A 32 mm air cylinder in a gripper needs a soft stop at each end of its stroke, and the same piece should serve both.
- Upper end: it travels with the piston on an 11.96 mm rod and meets the chamber's top, which has a 14.6 mm opening round the rod, with the rod's 12 x 14 mm bush flush in it. Force up to 804 N.
- Lower end: it sits on the end plug, round a 12 mm pilot 1.4 mm high. The piston's flat underside, with an 11 mm hole in it, lands on it with up to 691 N.
- The piston must stop before it touches that pilot. At the upper end it may sink in by less than 0.5 mm.
- A 2.5 mm airway enters through the cylinder's wall beside the lower one and must stay open.
- Speed 160 mm/s; air with a film of grease; up to 70 °C.
- Quantity: 1,600 a year, with no money for moulds.

A plain flat ring can be cut from nitrile sheet on a steel-rule die, so no mould is needed, and nitrile stands the grease.

The 11.4 mm hole is smaller than both seats. The ring stretches over the rod and stays there, and it centres itself on the pilot, where it is also glued.

The outside is 24 mm, which leaves a 4 mm wide space to the cylinder's wall for the air. At the upper end the ring bears on π/4 x (24² - 14.6²) = 285 mm² even without the bush's narrow end, so 804 N presses it at 2.8 MPa at most.

It is 2 mm thick and stands 0.6 mm above the pilot. How far it sinks under the full blow depends on the sheet's hardness, and has to be tested against the 0.5 mm limit.

The model, in build123d:

```python
"""Bumper."""

from build123d import *

BUMPER_D, BUMPER_ID, BUMPER_T = 24, 11.4, 2  # one at each end of the stroke

with BuildPart() as bumper:
    with BuildSketch():
        Circle(BUMPER_D / 2)
        Circle(BUMPER_ID / 2, mode=Mode.SUBTRACT)
    extrude(amount=BUMPER_T)

result = bumper.part
```
